- Four legs carry a washing tank and a storage shelf. Heights are from the floor; distances run along each side from the leg's outer corner.
- Top: a steel plate under the tank, its lower face at 608 mm, reaching 100 mm inward from the corner both ways. The tank's weight must pass through this face and not through screws.
- An angle bracket inside the leg's top has holes for M6 screws on both sides, at 20 and 60 mm, 588 mm up.
- The storage shelf fits between the legs. Each of its flanges has an M6 hole at 40 mm, 273 mm up.
- Load: washer and bath 132 kg, parts 2 x 500 N, so 574 N a leg. On an uneven floor two legs may carry it all, 1,150 N each.
- Workshop floor, wet with degreaser.
- 12,000 a year.

At 12,000 a year, dies for blanking, piercing and bending pay off, so the leg is stamped from 1.5 mm DC01 and powder coated.

It is an 80 x 80 mm angle, 608 mm tall, whose top edge bears on the plate. The 7 mm holes leave M6 screws 1 mm of play, so the upper ones locate the leg without taking the tank's weight.

With 1,150 N on one leg, the stress across the four top holes is at most 1,150 / 194 mm² = 6 MPa. The thin sides would start to wrinkle at about 0.43 x 190,000 x (1.5 / 80)² = 29 MPa.

Both sides have the same holes, so one part serves all four corners. At the foot, two 20 mm tabs turn inward to stand on the floor in place of a sharp edge. They are mitred so that they do not overlap, and stop short of the corner so that they can be bent before the long bend.

CAD program (CadQuery, mm):

```python
"""Leg."""

import cadquery as cq

STRIP = 1.5
PLATE = 2
SEAM = 0.2  # each foot tab is this much shorter, to keep the mitres apart
FLOOR_Z = 610
LEG_W = 80
LEG_H = FLOOR_Z - PLATE
FOOT = 20
BOLT_HOLE = 7
TOP_BOLTS = (20, 60)
TOP_BOLT_DOWN = 20
SHELF_Z, SHELF_H = 288, 30
SHELF_BOLT_Z = SHELF_Z - SHELF_H / 2


def folded(plane, t, reach, rise):
    """The outline of a bent strip, its outer faces on the axes of the workplane."""
    return (
        plane.moveTo(0, rise)
        .lineTo(0, 2 * t)
        .tangentArcPoint((2 * t, 0), relative=False)
        .lineTo(reach, 0)
        .lineTo(reach, t)
        .lineTo(2 * t, t)
        .tangentArcPoint((t, 2 * t), relative=False)
        .lineTo(t, rise)
        .close()
    )


def tab(t, length, reach):
    """A mitred tab on z = 0, turned toward +y from a wall that stands on y = 0."""
    return (
        folded(cq.Workplane("YZ"), t, reach, 3 * t)
        .extrude(length / 2, both=True)
        .edges("|Z and >Y")
        .chamfer(reach - 3 * t)
    )


LEG_TOP_BOLTS = [(s, LEG_H - TOP_BOLT_DOWN) for s in TOP_BOLTS]
LEG_SHELF_BOLTS = [(LEG_W / 2, SHELF_BOLT_Z)]
t = STRIP
width = LEG_W
height = LEG_H
bolts = LEG_TOP_BOLTS + LEG_SHELF_BOLTS

post = folded(cq.Workplane("XY", origin=(0, 0, 2 * t)), t, width, width).extrude(height - 2 * t)

length = width - 3 * t - SEAM
foot = tab(t, length, FOOT)
post = post.union(foot.translate((width - length / 2, 0, 0)))
post = post.union(foot.rotate((0, 0, 0), (0, 0, 1), -90).translate((0, width - length / 2, 0)))

# bolt places are (from the corner, height), the same on both flanges
post = post.cut(cq.Workplane("XZ").pushPoints(bolts).circle(BOLT_HOLE / 2).extrude(-t))
post = post.cut(cq.Workplane("YZ").pushPoints(bolts).circle(BOLT_HOLE / 2).extrude(t))

result = post
```
